A servo gearbox takes in its power through a small sun gear, turning at up to 6,000 rpm with 7.5 Nm at peak. It drives three 36-tooth planets, module 0.6 and 20° pressure angle, 18 mm off its axis inside a 96-tooth fixed ring, at a stage ratio of 5:1; with the front of the mesh as zero, they reach from 0.1 to 10.4 mm, and another rotating part ends at -0.5 mm. Behind, the gear is carried only by a steel hollow shaft, whose face stands at 12 mm, with a bore of 12 mm, 8 mm deep, and 18 mm outside diameter at its mouth; a planet carrier's 19 mm bore surrounds the joint, and 3,000 gears are needed a year.

The ratio sets 96 / (5 - 1) = 24 teeth, 15.6 mm over the tips. They run 12 mm, from the front of the mesh to the hollow shaft's face, so that face stops the gear as it is pressed home.

There is little room round the joint for a key or screw, so a plain shank is pressed in. It is ground to 12.03 mm, 0.03 mm over the bore. In the 18 mm mouth this gives about 146 MPa of pressure. With friction of 0.1 over 7 mm of contact, it holds roughly 23 Nm against 7.5 Nm.

The shank is also thinner than the 12.9 mm tooth root, so the hob runs out over it without marking a shoulder. The gear is turned and hobbed from 16MnCr5 and case-hardened for its flanks. The shank is ground afterwards, because the press fit depends on hundredths.

CAD program (FreeCAD, mm):

```python
"""Input sun."""

import math

import FreeCAD as App
import Part
from FreeCAD import Vector

LEAD = 0.5  # lead-in chamfer
EDGE = 0.3  # broken edge
PRESS = 0.03  # interference between two made pieces
GEAR_BEARING = (25, 47, 12)  # 6005: bore, outside, width
MODULE, PRESSURE_ANGLE, BACKLASH = 0.6, 20, 0.02  # off each gear: about 13 arcmin at the output
SUN_TEETH = 24
SUN_D = MODULE * (SUN_TEETH + 2)
OUTPUT_FACE = 16
WASHER = (10.2, 16, 0.5)  # bore, outside, thickness
STAGE_GAP = 1
OUTPUT_DISC = 6.5
OUTPUT_CHEEK = 4
INPUT_DISC = 6
SUN_SHANK_D = 12
SUN_SHANK_L = 8
FLANGE_L = 22
RING_L = 52
FLANGE_WEB = 2
X_ADAPTER = FLANGE_L + RING_L
X_INNER_BEARING = GEAR_BEARING[2] + FLANGE_WEB
X_ABUT = X_INNER_BEARING + GEAR_BEARING[2]
X_OUTPUT_DISC = X_ABUT + STAGE_GAP
X_OUTPUT_MESH = X_OUTPUT_DISC + OUTPUT_DISC + WASHER[2]
X_OUTPUT_CHEEK = X_OUTPUT_MESH + OUTPUT_FACE + WASHER[2]
X_INPUT_DISC = X_OUTPUT_CHEEK + OUTPUT_CHEEK + STAGE_GAP
X_INPUT_MESH = X_INPUT_DISC + INPUT_DISC + WASHER[2]

AXIS = Vector(0, 0, 1)


def polar(r, angle):
    return Vector(r * math.cos(math.radians(angle)), r * math.sin(math.radians(angle)), 0)


def chamfered(outline):
    """A turned outline as plain (diameter, z) points, with its chamfers worked in."""
    points = []
    for k, (d, z, *size) in enumerate(outline):
        if not size:
            points.append((d, z))
            continue
        for other in (outline[k - 1], outline[(k + 1) % len(outline)]):
            share = size[0] / math.hypot((other[0] - d) / 2, other[1] - z)
            points.append((d + (other[0] - d) * share, z + (other[1] - z) * share))
    return points


def half_section(outline):
    points = [Vector(d / 2, 0, z) for d, z in chamfered(outline)]
    return Part.Face(Part.makePolygon(points + points[:1]))


def flanks(teeth, radii, thinner):
    """For each involute tooth, the points of its rising and its falling flank at these radii."""
    alpha = math.radians(PRESSURE_ANGLE)
    base = MODULE * teeth / 2 * math.cos(alpha)

    def half(r):
        roll = math.acos(min(base / r, 1))
        return math.degrees((math.pi / 2 - thinner / MODULE) / teeth + math.tan(alpha) - alpha - math.tan(roll) + roll)

    middles = [360 * k / teeth for k in range(teeth)]
    return [([polar(r, a - half(r)) for r in radii], [polar(r, a + half(r)) for r in reversed(radii)]) for a in middles]


def tooth_gaps(teeth, width):
    """What the hob takes from a blank."""
    pitch = MODULE * teeth / 2
    root, base = pitch - 1.25 * MODULE, pitch * math.cos(math.radians(PRESSURE_ANGLE))
    (_, falling), (rising, _) = flanks(teeth, (root, base, pitch, pitch + 1.1 * MODULE), BACKLASH)[:2]
    outline = Part.Wire([
        Part.Arc(*falling[:3]).toShape(),
        Part.makeLine(falling[2], falling[3]),
        Part.makeLine(falling[3], rising[0]),
        Part.makeLine(rising[0], rising[1]),
        Part.Arc(*rising[1:]).toShape(),
        Part.makeLine(rising[3], falling[0]),
    ])
    gap = Part.Face(outline).extrude(AXIS * width)
    return [gap.rotated(Vector(), AXIS, 360 * k / teeth) for k in range(teeth)]


INPUT_SUN_L = X_ADAPTER - X_INPUT_MESH
INPUT_SUN = [
    (0, 0),
    (SUN_D, 0, EDGE),
    (SUN_D, INPUT_SUN_L),
    (SUN_SHANK_D + PRESS, INPUT_SUN_L),
    (SUN_SHANK_D + PRESS, INPUT_SUN_L + SUN_SHANK_L, LEAD),
    (0, INPUT_SUN_L + SUN_SHANK_L),
]

# the blank's seam lies in a tooth gap, so that no tooth tip is split
section = half_section(INPUT_SUN).rotated(Vector(), AXIS, 180 / SUN_TEETH)
blank = section.revolve(Vector(), AXIS, 360)

result = blank.cut(tooth_gaps(SUN_TEETH, INPUT_SUN_L))
Part.show(result)
```
